We need the fixed pin for an intermediate gear in a robot's sealed, greased gear chamber, 300 a year. Take the chamber's floor as zero, with heights into the chamber.
- The floor is the face of a 14 mm boss on a 3 mm aluminium wall, 7.5 mm thick in all. A 5 mm reamed hole goes right through, chamfered to 5.4 mm at the floor.
- The gear has a bronze bush of 6 mm bore. Gear and hub lie between 0.1 and 6.5 mm. The bore's mouth is 9.8 mm wide.
- The teeth's middle is 3.5 mm up, and there the gear pushes sideways with up to 450 N, either way, at 290 rpm.
- The pin must also keep the gear from moving outward.
- The chamber's cover lies 9.65 mm above the floor.
- Nobody can reach the wall's far side once the motors are in.

With no access from behind, the pin has to go in from the chamber and hold without a nut. I turn it from 303 stainless in one piece with three diameters.

The shank is 5.03 mm, a press fit in the 5 mm hole, and 7.5 mm long. Its 0.4 mm lead-in and the hole's 0.2 mm chamfer leave 6.9 mm of grip. The journal is 5.97 mm, which gives the bush 0.03 mm of play. Its shoulder stops on the floor and so sets the height without a gauge.

The head is 11 mm across, wider than the bore's mouth, and starts at 6.6 mm, which leaves the gear its running play. Its top, at 9.1 mm, lies 0.55 mm under the cover, so even a loosened pin cannot leave its hole.

At the floor the load bends the shank with 450 x 3.5 = 1,575 N mm, or 126 MPa.

CAD program (build123d, mm):

```python
"""Idler pin."""

from build123d import *

CHEEK_X = 56
ROOM_X = 50
CHAMBER_X = CHEEK_X + 1.5
GEAR_X = 58
GEAR_W = 6
PIN_SHANK = 5
PIN_JOURNAL = 6
PIN_HEAD = 11
PIN_HEAD_T = 2.5
LEAD = 0.4  # lead-in chamfer of seats, spigots and shaft ends


def outline(points, radius=0):
    """A closed outline with its corners rounded."""
    with BuildSketch(mode=Mode.PRIVATE) as sketch:
        with BuildLine():
            Polyline(*points, close=True)
        make_face()
        if radius:
            fillet(sketch.vertices(), radius)
    return sketch.sketch


def rounded_outline(points):
    """A closed outline; a third number rounds that corner."""
    with BuildSketch(mode=Mode.PRIVATE) as sketch:
        add(outline([p[:2] for p in points]))
        for x, y, radius in (p for p in points if len(p) == 3):
            fillet(sketch.vertices().sort_by_distance((x, y, 0))[0], radius)
    return sketch.sketch


def turned(points):
    """Revolves (radius, z) points about z."""
    revolve(Plane.XZ * rounded_outline(points), Axis.Z)


PIN_L, PIN_NECK = CHAMBER_X - ROOM_X, GEAR_X + GEAR_W + 0.1 - CHAMBER_X
IDLER_PIN_PROFILE = [(0, -PIN_L), (PIN_SHANK / 2 - LEAD, -PIN_L), (PIN_SHANK / 2 + 0.015, LEAD - PIN_L), (PIN_SHANK / 2 + 0.015, 0), (PIN_JOURNAL / 2 - 0.015, 0),
                     (PIN_JOURNAL / 2 - 0.015, PIN_NECK), (PIN_HEAD / 2, PIN_NECK), (PIN_HEAD / 2, PIN_NECK + PIN_HEAD_T), (0, PIN_NECK + PIN_HEAD_T)]

with BuildPart() as pin:
    turned(IDLER_PIN_PROFILE)

result = pin.part
```
